We need the outer skin of a tool trolley's left wall, 1,000 a year. Measure from the cabinet's lower front corner: y rearward, z up, and x outboard from the visible face of the wall's inner skin.

- The inner skin nests within this part, which ends flush with its face at x = 0.
- The wall follows the lid beside it: top at z = 1,410 from y = 105 to the rear at 620, then sloping down to z = 1,295 at the front.
- Two caster channels inside the wall end at x = 39 and must be covered.
- Caster plates bear on the underside. Their M8 bolts pass at x = 19, y = 16, 92, 528 and 604.
- A handle fixes with M6 screws at y = 80 and 540, z = 766, into nuts on 3 mm plates behind the skin. It takes a 300 N downward lean, 63 mm out.

The skin may stand at most 60 mm outboard, so that the trolley passes doorways. The garage is damp, so water must drain from the wall.

One folded sheet can make the face and the whole rim. I use 1.5 mm DC01, laser cut, with five flanges folded inward and an 80 micron powder coat after welding.

The flanges are 44 mm deep. The channels reach 39 mm and the skin takes 1.5, which leaves 3.5 mm clear at their ends. The same flanges give the inner skin a rim to nest in.

The outline follows the lid, slope included. Small reliefs at the five corners keep the folds from tearing, and the flanges meet there with a 0.2 mm gap, which is welded and ground.

The bottom flange has four 9 mm holes for the caster bolts and two 10 mm drains. The face has two 6.6 mm holes for the handle. The plates behind them spread the handle's load, so the skin needs no local thickening.

CAD program (CadQuery, mm):

```python
"""Left side. Outer skin of the left wall; its corners are welded and ground.

Here x = 0 is the cabinet's middle, y = 0 its front and z = 0 the ground, and outboard is toward -x.
The brief's x = 0 lies at x = -381, and its z = 0 at z = 170.
"""

import cadquery as cq

SKIN = 1.5
CORNER_GAP = 0.2  # between the flanges of one piece; the weld that closes it isn't drawn
WIDTH, DEPTH, HEIGHT, OPENING = 850, 620, 1580, 762
OUT, IN, HANDS = WIDTH / 2, OPENING / 2, (-1, 1)
BASE = 170
KNEE = 1465
SLOPE_RUN = 105
SIDE = [(0, BASE), (DEPTH, BASE), (DEPTH, HEIGHT), (SLOPE_RUN, HEIGHT), (0, KNEE)]
DRAIN_D = 10
M6_HOLE = 6.6
M8_HOLE = 9
HANDLE_Z = 936
HANDLE_SPAN = 460
HANDLE_YS = [(DEPTH - HANDLE_SPAN) / 2, (DEPTH + HANDLE_SPAN) / 2]
CASTER_X = 354
CASTER_SET = 54
CASTER_HOLES = (92, 76)
CASTER_YS = (CASTER_SET, DEPTH - CASTER_SET)
CASTERS = [(x, y) for x in (-CASTER_X, CASTER_X) for y in CASTER_YS]
CASTER_BOLTS = [(x + i * CASTER_HOLES[0] / 2, y + j * CASTER_HOLES[1] / 2) for x, y in CASTERS for i in HANDS for j in HANDS]


def inset(points, by):
    """The corners of an anticlockwise outline whose edges are all moved inward."""
    pts = [cq.Vector(p) for p in points]
    legs = [(b - a).normalized() for a, b in zip(pts, pts[1:] + pts[:1])]
    return [p + (v - u) * (by / u.cross(v).z) for p, u, v in zip(pts, legs[-1:] + legs[:-1], legs)]


def pan(outline, t, height):
    """A sheet on z = 0 within an anticlockwise outline; each edge is folded up to the height."""
    floor = inset(outline, 2 * t)
    rim = inset(outline, t + CORNER_GAP)
    relief = t / 2
    part = (
        cq.Workplane("XY").polyline(floor).close().extrude(t)
        .cut(cq.Workplane("XY").pushPoints(floor).circle(relief).extrude(t))
    )
    for i, corner in enumerate(floor):
        j = (i + 1) % len(floor)
        edge = floor[j] - corner
        way = edge.normalized()
        inward = cq.Vector(-way.y, way.x, 0)
        bend = (
            cq.Workplane(cq.Plane(corner + way * relief, inward, way))
            .moveTo(-2 * t, height)
            .lineTo(-2 * t, 2 * t)
            .tangentArcPoint((0, 0), relative=False)
            .lineTo(t, 0)
            .lineTo(t, t)
            .lineTo(0, t)
            .tangentArcPoint((-t, 2 * t), relative=False)
            .lineTo(-t, height)
            .close()
            .extrude(edge.Length - 2 * relief)
        )
        start, end = ((rim[k] - corner).dot(way) for k in (i, j))
        flange = (
            cq.Workplane(cq.Plane(corner + way * start, inward, way))
            .moveTo(-2 * t, 2 * t)
            .rect(t, height - 2 * t, centered=False)
            .extrude(end - start)
        )
        part = part.union(bend).union(flange)
    return part


skin = cq.Plane.named("YZ", origin=(-OUT, 0, 0))
bottom = cq.Workplane("XY", origin=(0, 0, BASE))

drains = (
    bottom.pushPoints([(-(OUT + IN) / 2, y) for y in (DEPTH / 3, 2 * DEPTH / 3)])
    .circle(DRAIN_D / 2)
    .extrude(SKIN)
)
caster_holes = (
    bottom.pushPoints([(x, y) for x, y in CASTER_BOLTS if x < -IN])
    .circle(M8_HOLE / 2)
    .extrude(SKIN)
)
handle_holes = (
    cq.Workplane(skin)
    .pushPoints([(y, HANDLE_Z) for y in HANDLE_YS])
    .circle(M6_HOLE / 2)
    .extrude(SKIN)
)

result = (
    cq.Workplane(obj=pan(SIDE, SKIN, OUT - IN).val().moved(skin.location))
    .cut(drains)
    .cut(caster_holes)
    .cut(handle_holes)
)
```
